Behind a reactor's front panel the frame leaves an opening 660 mm wide between its posts and 207 high between two stainless rails, and the space inside holds precursor bottles and is kept about 35 Pa under the room. This part shuts that opening for good, against the frame's flat outer face. The front panel's inner face is 23 in front of the frame, and its four fixing posts, 12 in diameter, end on the rails 25 above and below the opening's edges, 280 to each side of the middle; 40 are needed a year.

It only has to stop air, so a flat sheet is enough: 304, 1 mm thick, laser-cut and welded to the two rails. The same steel as the frame avoids a mixed joint, and a weld needs no seal or screws in a place that is never opened.

It measures 684 × 231, which laps the frame by 12 on every side. The panel's posts limit that: their edges come within 25 − 6 = 19 of the opening, so 7 remain free.

At 35 Pa the whole sheet carries 0.158 m² × 35 = 5.5 N. Across the 207 span it bulges less than 0.1 mm, so it needs no folds or ribs and takes almost none of the 23 behind the panel. The corners are rounded to 4.

The part in CadQuery (millimetres):

```python
"""Front liner. Shuts the source space behind the front panel."""

import cadquery as cq

HALF = 380  # half the centre cabinet's width and depth
TUBE = 50
FRAME_TOP = 1062
CROSS_RAIL = 2 * (HALF - TUBE)
TOP_RAIL_Z = FRAME_TOP - TUBE / 2
FRONT_RAIL_Z = 780
LINER = (CROSS_RAIL + 24, TOP_RAIL_Z - FRONT_RAIL_Z - TUBE + 24, 1)

liner = (
    cq.Workplane("XY")
    .box(*LINER, centered=(True, True, False))
    .edges("|Z")
    .fillet(4)
)

result = liner
```
